Customers bolt their tools to this piece, the last one of a robot that carries 120 kg. Its front must follow ISO 9409-1-125-6-M10: a rim of 160 h8, a recess of 80 H7, six M10 threads on a 125 circle, and a 10 H7 pin hole on the same circle.

Behind it is a reducer's output: a face 100 across with a 32 spigot 5 long, eight M8 threads on a 58 circle, and a 6 mm dowel hole 41 from the axis, midway between two of the threads. The tool's face has to stand 28 mm ahead of that output. The reducer's fixed case, 120 across, ends 6 mm behind the output face.

Torque peaks at 600 N m, and the load's centre lies up to 200 ahead and 150 off axis. Zero must be visible from outside: the housing behind the reducer has a mark for it, which at zero stands a quarter turn counterclockwise from the dowel hole, seen from the tool. We need 1,500 a year.

All its faces are round and share one axis, so it is turned, from 42CrMo4, because its threads will be used for many tool changes.

The 28 mm are split into a neck of 98, 10 long, and the 160 flange, 18 thick. The neck sits on the reducer's face and holds the flange 16 mm clear of the fixed case. The M10 threads run right through the flange, which gives 18 mm of thread.

The recess is 8 deep. The eight M8 screws go in from its floor with their heads sunk 9 mm, so nothing stands in the way of a tool's spigot. A 32 bore sits on the reducer's spigot and centres the disc. The dowel is pressed into the disc, not into the reducer, whose bearing is spared the blow. A drilled dot on the rim marks zero.

CAD program (CadQuery, mm):

```python
"""Tool disc."""

import math
import cadquery as cq

CHAMFER = 0.8
LENGTH = 28
DISC_OUTPUT_BOLTS = 58
DISC_DOWEL = (41, 0)
TOOL_BOLTS = 125  # ISO 9409-1-125-6-M10


def drill(d, depth):
    """A drill with its point down, whose hole starts at z = 0."""
    point = d / 2 / math.tan(math.radians(59))
    return (
        cq.Workplane("XZ")
        .polyline([(0, 1), (d / 2, 1), (d / 2, -depth), (0, -depth - point)])
        .close()
        .revolve(360, (0, 0, 0), (0, 1, 0))
    )


# The (r, z) line of turned steps with every outer corner broken
outside = [
    (49 - CHAMFER, 0),
    (49, CHAMFER),
    (49, 10),
    (80 - CHAMFER, 10),
    (80, 10 + CHAMFER),
    (80, LENGTH - CHAMFER),
    (80 - CHAMFER, LENGTH),
]
bore = [
    (16 + CHAMFER, 0),
    (16, CHAMFER),
    (16, 20 - CHAMFER),
    (16 + CHAMFER, 20),
    (40, 20),
    (40, LENGTH - CHAMFER),
    (40 + CHAMFER, LENGTH),
]
disc = (
    cq.Workplane("XZ")
    .polyline(outside + bore[::-1])
    .close()
    .revolve(360, (0, 0, 0), (0, 1, 0))
)

# tool threads
disc = (
    disc.copyWorkplane(cq.Workplane("XY", origin=(0, 0, LENGTH)))
    .polarArray(TOOL_BOLTS / 2, 30, 360, 6)
    .hole(10)
)

# screw holes
disc = (
    disc.copyWorkplane(cq.Workplane("XY", origin=(0, 0, 20)))
    .polarArray(DISC_OUTPUT_BOLTS / 2, 22.5, 360, 8)
    .cboreHole(9, 14, 9)
)

# pin hole
disc = disc.cut(drill(10, 12).translate((TOOL_BOLTS / 2, 0, LENGTH)))

# dowel
disc = disc.cut(drill(6, 11).rotate((0, 0, 0), (1, 0, 0), 180).translate((*DISC_DOWEL, 0)))

# zero mark: a drilled dot that faces the housing's mark when the axis stands at 0
disc = disc.cut(drill(3, 1.5).rotate((0, 0, 0), (1, 0, 0), -90).translate((0, 80, 15)))

result = disc
```
